Toy eyes look alive when something loose moves in them, and this is the loose piece. It lies on a flat white disc under a clear dome whose inside is 12.6 mm across at the base, 12.2 mm at 1 mm height and 3.1 mm high in the middle. When the toy shakes, the piece should slide at least 1.5 mm to each side, never turn on edge or over, and still read as a pupil from across a table. 400,000 a year are needed, as cheaply as possible.

A flat disc die cut from black PET film needs no mould and no finishing.

Its diameter balances two wishes. At 9 mm it covers half of the visible white, (9 / 12.6)² = 0.51, so it reads clearly. It also keeps about 1.7 mm of travel to each side, just over what is asked. A larger disc would soon run out of travel.

At 9 mm it also can't stand up in a space 3.1 mm high, so it always lies face up. Both faces are black anyway. The film is 0.3 mm thick, which keeps the disc flat.

The part in build123d (millimetres):

```python
"""Pupil."""

from functools import cache
from build123d import *

ON_BASE = (Align.CENTER, Align.CENTER, Align.MIN)
PUPIL_D = 9
PUPIL_T = 0.3


def disc(d, t):
    with BuildPart() as part:
        Cylinder(d / 2, t, align=ON_BASE)
    return part.part


@cache
def make_pupil():
    return disc(PUPIL_D, PUPIL_T)


result = make_pupil()
```
